All power and signals enter a robot arm through one removable plate on the back of its base.

Datum: centre of the opening in the base, x to the right and y up, seen from outside.
- Opening 96 × 62 mm, in a flat face that leaves room for 125 × 108 mm.
- Four M4 threads at (±54, ±38), with a foam gasket squeezed to 1 mm under the plate.
- It carries a power socket with M40 × 1.5 body, Ø46 flange and 46 mm nut, and a signal socket with M20 × 1.5 body, Ø26 flange and 26 mm nut. The nuts go on from behind, inside the opening.
- It also carries an M4 earth stud, which needs bare metal contact behind the plate, where its terminal sits. A bonded sealing washer under its head closes the hole from outside.
- Loads: plugging by hand and the pull of the cables. IP67, hosed down.
- 1,000 a year.

Everything behind the plate has to fit the 96 × 62 mm opening, so I place the nuts first. The M40 nut is 53 mm across its corners. At x = −20 it ends 1.4 mm inside the opening's edge. The signal socket goes to (28, 10), which leaves about 7 mm between the nuts at their corners, and the earth stud fits below it at (28, −20).

The plate is 120 × 88 mm with 6 mm corners, so it overlaps the opening by 12 or 13 mm all round for the gasket. The socket holes are 40.5 and 20.5 mm, the five M4 holes 4.5 mm.

I use 3 mm 5052 aluminium sheet, laser cut: flat, stiff enough between four screws, and resistant to wash water. It is tumbled and powder coated, with the earth terminal's seat masked on the back.

The model, in CadQuery:

```python
"""Connector plate."""

import cadquery as cq

CLEAR = {3: 3.4, 4: 4.5, 5: 5.5, 6: 6.6, 8: 9, 10: 11, 12: 13.5, 16: 17.5}
BOX = dict(w=130, h=126, y=155, wall=10, front=14, floor=20, window=(96, 62), z=72, plate=(120, 88), plate_t=3, screws=(108, 76), m=4)
POWER_SOCKET = dict(at=(-20, 0), thread=40, pitch=1.5, flange=46, nose=38, out=24, tail=12, pin_pitch=4.5)
SIGNAL_SOCKET = dict(at=(28, 10), thread=20, pitch=1.5, flange=26, nose=23, out=20, tail=12, pin_pitch=4)
EARTH_AT = (28, -20)


def grid_spots(across, along):
    return [(i * across / 2, j * along / 2) for i in (-1, 1) for j in (-1, 1)]


plate = (
    cq.Workplane("XY")
    .box(*BOX["plate"], BOX["plate_t"], centered=(True, True, False))
    .edges("|Z")
    .fillet(6)
    .faces(">Z")
    .workplane(origin=(0, 0, BOX["plate_t"]))
    .pushPoints([*grid_spots(*BOX["screws"]), EARTH_AT])
    .hole(CLEAR[BOX["m"]])
)
for socket in (POWER_SOCKET, SIGNAL_SOCKET):
    plate = (
        plate.faces(">Z")
        .workplane(origin=(0, 0, BOX["plate_t"]))
        .pushPoints([socket["at"]])
        .hole(socket["thread"] + 0.5)
    )

result = plate
```
